A stepper's rotor must not rattle or move along its axis, in any mounting position. This part pushes it forward from behind.

Heights are from the inner face of the rear plate, which it can stand on. The rotor ends in a nylon washer, 5 mm across, with its face at 1.5 mm when the rotor is home. The shaft is 2 mm. A bronze bushing round it has a collar 6.8 mm across and 0.35 high, and a nose 5.5 mm across and 0.9 high.

Twelve steel teeth stand round the plate, their inner faces 9.25 mm from the axis, with gaps 2.4 mm wide between them. The gaps are open out to 11.4 mm.

The host pushes the shaft with up to 1 N, and the rotor weighs 9 g. Friction comes off the motor's torque, so push no harder than needed. The part must not turn with the rotor. We need 500,000 a year.

The push must exceed 1 N plus 0.1 N of rotor weight, and not by much. In only 1.5 mm of height, that takes a soft spring with long legs.

It is stamped from 0.15 mm stainless spring steel 301. A ring of 2.4 mm bore and 5.6 mm outside carries the nylon washer. Three legs, 2 mm wide, slope down at 11° as fitted, with 7 mm of straight length. Their tips stand on the plate about 10.4 mm from the axis, in the gaps between the teeth. There is at least 0.2 mm on each side of a leg, and the teeth stop the spring from turning.

The legs are formed 10° steeper than they sit, which is about 1.2 mm of travel. At an estimated 1.3 N/mm that gives 1.6 N; the rate needs a test. The ring hangs 0.45 mm above the bushing's nose, so a harder push lands there before the legs go flat.

The model, in CadQuery:

```python
"""Spring washer. Its ring lies on z = 0 and its legs slope down, as fitted."""

import math

import cadquery as cq

SPRING_T = 0.15                 # 1.3 N a mm, legs and ring together
SPRING_BORE, SPRING_D = 2.4, 5.6
LEGS, LEG_W = 3, 2
LEG_ROOT, LEG_L, LEG_BEND = 3.3, 7, 1   # start of the bend, straight length, inner radius
LEG_ANGLE = 11                  # as fitted: 0.45 of travel is left above the rear bushing

root = SPRING_BORE / 2 + 0.5
angle = math.radians(LEG_ANGLE)
knee = (LEG_ROOT + LEG_BEND * math.sin(angle), LEG_BEND * (math.cos(angle) - 1))

leg = (
    cq.Workplane("XZ")
    .moveTo(root, 0)
    .lineTo(LEG_ROOT, 0)
    .tangentArcPoint(knee, relative=False)
    .polarLine(LEG_L, -LEG_ANGLE)
    .polarLine(SPRING_T, 90 - LEG_ANGLE)
    .polarLine(LEG_L, 180 - LEG_ANGLE)
    .tangentArcPoint((LEG_ROOT, SPRING_T), relative=False)
    .lineTo(root, SPRING_T)
    .close()
    .extrude(LEG_W / 2, both=True)
)

spring = cq.Workplane("XY").circle(SPRING_D / 2).circle(SPRING_BORE / 2).extrude(SPRING_T)
for i in range(LEGS):
    spring = spring.union(leg.rotate((0, 0, 0), (0, 0, 1), i * 360 / LEGS))

result = spring
```
